We drive a measuring slide with an M4 x 0.5 stainless screw. The nut has to push the slide lengthwise and pass on none of the screw's wobble.

Datum is the screw's axis. The slide's flat side stands 6 mm from it, and the frame's floor lies 6 mm below it. A steel pin, 2 mm in diameter, is pressed into the slide. It points at the screw's axis and ends 2.8 mm short of it. The pin is the only link between nut and slide, and it must also keep the nut from turning.

Normal push is 3 N, in both directions, at up to 1 mm/s. If the motor stalls against a stop, expect about 70 N. The screw has light grease for life. Readings are taken in one direction, so a little backlash does no harm. Yearly need: 3,000.

The pin should carry push and torque and nothing else, so it must float. Its hole in the nut is 2.05 mm wide and 2.4 mm deep. The pin enters 2.2 mm, so it never bottoms, and the nut can shift towards or away from the slide as the screw wobbles.

A diameter of 10 mm leaves 1 mm to the slide and to the floor. It also leaves 0.6 mm of brass between the bottom of the pin's hole and the thread. At stall the pin bears with 70 / (2 x 2.2) = 16 MPa, which brass takes easily.

The nut is 8 mm long, which gives 16 turns of thread to share the wear and keep it in line with the screw.

Brass C360 runs well on stainless steel. The nut is turned and tapped in one chucking, so bore and outside are concentric. The pin's hole is then sunk with a flat-ended milling cutter, not a drill: the point of a 118 degree drill would run 0.62 mm deeper and break through the 0.6 mm of brass into the thread.

The model, in build123d:

```python
"""Feed nut."""

from build123d import *

FEED_D = 4
NUT_D = 10
NUT_L = 8
LINK_HOLE_L = 2.4
DOWEL_D = 2
DOWN = (Align.CENTER, Align.CENTER, Align.MAX)
CUT = Mode.SUBTRACT

with BuildPart() as nut:
    Cylinder(NUT_D / 2, NUT_L)
    chamfer(nut.edges().sort_by(Axis.Z)[-1], 0.3)
    Cylinder(FEED_D / 2, NUT_L, mode=CUT)
    with Locations(Location((NUT_D / 2, 0, 0), (0, 90, 0))):  # the link pin floats in this hole
        Cylinder((DOWEL_D + 0.05) / 2, LINK_HOLE_L, align=DOWN, mode=CUT)

result = nut.part
```
